Two self-closing doors meet at the middle of a cabinet with no post behind them. Their upper free corners need something to close against; this piece provides it.

Datum: the underside of the cabinet's top, at its front edge, mid-width.

- Each door has a rubber buffer, 8 across and 2.5 high, at x = ±14 and 8 below the datum. Shut, the doors' backs are 2.5 in front of the datum edge.
- The top is 25 thick, with screw pilots 20 deep at x = ±16, 12 behind the edge.
- Fingers reach behind the doors from x = ±46 outwards.
- Pots 190 tall stand on a shelf 241 below.

The doors weigh 1.6 kg each and are swung shut many times a day. One per cabinet, 500 a year.

The buffers cover x = 10 to 18 on each side, and 4 to 12 mm below the top. A block 60 long and 16 high takes both with room for the doors' adjustment, stays 16 clear of the fingers, and leaves 225 mm for the pots.

Its front face is flush with the top's front edge, so the buffers just touch when the doors are shut. It is 24 deep, with the screws along the middle, which leaves 8.5 mm of board beside each countersunk head.

Two screws keep it from turning when one door closes alone. They are 3.5 x 35 and go 19 mm into the top.

An offcut of the cabinet's 16 mm MDF is enough, sawn and drilled in a jig; a bought bracket would only add cost.

The part in CadQuery (millimetres):

```python
"""Door stop, the way up it is fitted. z = 0 is its underside, 16 below the datum; y runs back into the cabinet."""

import cadquery as cq

BOARD = 16
STOP_L, STOP_D, STOP_SCREW_X = 60, 24, 16  # door stop under the top
CLEARANCE = 0.5  # round a screw's shank
BOTH = (-1, 1)


def countersink(face, points, screw):
    """Clearance holes that take a screw's head flush."""
    return face.pushPoints(points).cskHole(screw + CLEARANCE, 2 * screw, 90)


stop = cq.Workplane("XY").box(STOP_L, STOP_D, BOARD, centered=(True, False, False))
underside = stop.faces("<Z").workplane(origin=(0, STOP_D / 2, 0))
stop = countersink(underside, [(s * STOP_SCREW_X, 0) for s in BOTH], 3.5)

result = stop
```
